- Ties the upper part of a conveyor's infeed guide to the frame.
- Datum: axis of an M8 screw that comes out through the frame's side plate; x along the conveyor, y up.
- The side plate's outer face is 53 mm outside the guide's back; its top edge is at y 15.6.
- Between them a plastic shoe rises to y 27 near x −24.
- The guide's rim overhangs the space; its lip ends at y 82.6. The guide's top is at y 100.
- Load: 200 N outward at the guide's top, from goods wedged across the belt.
- The guide is plain steel and gets its zinc after welding.
- Yearly need: 60 of this hand.

The post has to reach over the side plate and the shoe, then in to the guide. An angle does that with one fold: a leg flat on the side plate and a web square to it that meets the guide's back.

I cut it by laser from 5 mm S235, weld the web to the guide, and the two are galvanised together. The web is 52 mm high, from y 29.6 to 81.6, so it clears the shoe and stays just under the rim's lip. The leg has one 9 mm hole for the screw.

The leg is weakest at the screw. An outward load tips it away from the side plate's top edge, so the screw holds it and its foot bears on the plate. The hole leaves 25 mm of the leg's 34 mm width there, and 200 N × 100 mm = 20 Nm on 104 mm³ gives about 190 MPa, four fifths of the steel's yield.

The model, in CadQuery:

```python
"""Knee post near.

The brief's datum, the screw's axis, is at x 27, y 94.4 here; z points outward from the side plate's outer face.
"""

from math import cos, radians, sin

import cadquery as cq

SHEET = 3
PLATE = 5
M8 = 9
SLOPE = 30
INSIDE = 268  # from the middle to the rails
OUTSIDE = INSIDE + SHEET
BELT_T = 3
DRUM_D = 120
HOLD_D = 40
HOLD_AT = 29
GEAR_R = 92
GUIDE_AT = 215
GUIDE_LIP = 17
GUIDE_H = {"infeed": 134, "rise": 104, "nose": 88}
BEHIND = GUIDE_AT + SHEET
POST_W = 44
POST_BOLT_X = 27
HOOD = [(322, 130), (256, 112), (238, GEAR_R)]  # corners of the shoe's top, x and y from the axis of the conveyor's drum

DRUM_R = DRUM_D / 2
HOLD_R = HOLD_D / 2


def post(hole, eye, web, across):
    """An angle: its web is welded to the guide, and its leg is bolted to the frame."""
    bend_x = 2 * PLATE
    heel = hole[1] - 10 - eye / 2
    leg = (
        cq.Workplane("XY")
        .moveTo(bend_x, heel)
        .lineTo(POST_W, heel)
        .lineTo(POST_W, web[1])
        .lineTo(bend_x, web[1])
        .close()
        .moveTo(*hole)
        .circle(eye / 2)
        .extrude(PLATE)
    )

    # the fold has an inner radius of PLATE, about (bend_x, -PLATE)
    end = -PLATE - (across - BEHIND - PLATE)
    outer, inner = 2 * PLATE, PLATE
    c = cos(radians(45))
    fold = (
        cq.Workplane("XZ", origin=(0, web[1], 0))
        .moveTo(bend_x, PLATE)
        .threePointArc((bend_x - outer * c, -PLATE + outer * c), (0, -PLATE))
        .lineTo(0, end)
        .lineTo(PLATE, end)
        .lineTo(PLATE, -PLATE)
        .threePointArc((bend_x - inner * c, -PLATE + inner * c), (bend_x, 0))
        .close()
        .extrude(web[1] - web[0])
    )
    return leg.union(fold)


web = (HOOD[0][1] - 6, DRUM_R + GUIDE_H["infeed"] - GUIDE_LIP - 1)

# the screw's height above the drum's axis; it also carries a wheel that holds the belt down
bolt_y = DRUM_R + HOLD_AT * sin(radians(SLOPE)) + (BELT_T + HOLD_R) * cos(radians(SLOPE))

result = post((POST_BOLT_X, bolt_y), M8, web, OUTSIDE)
```
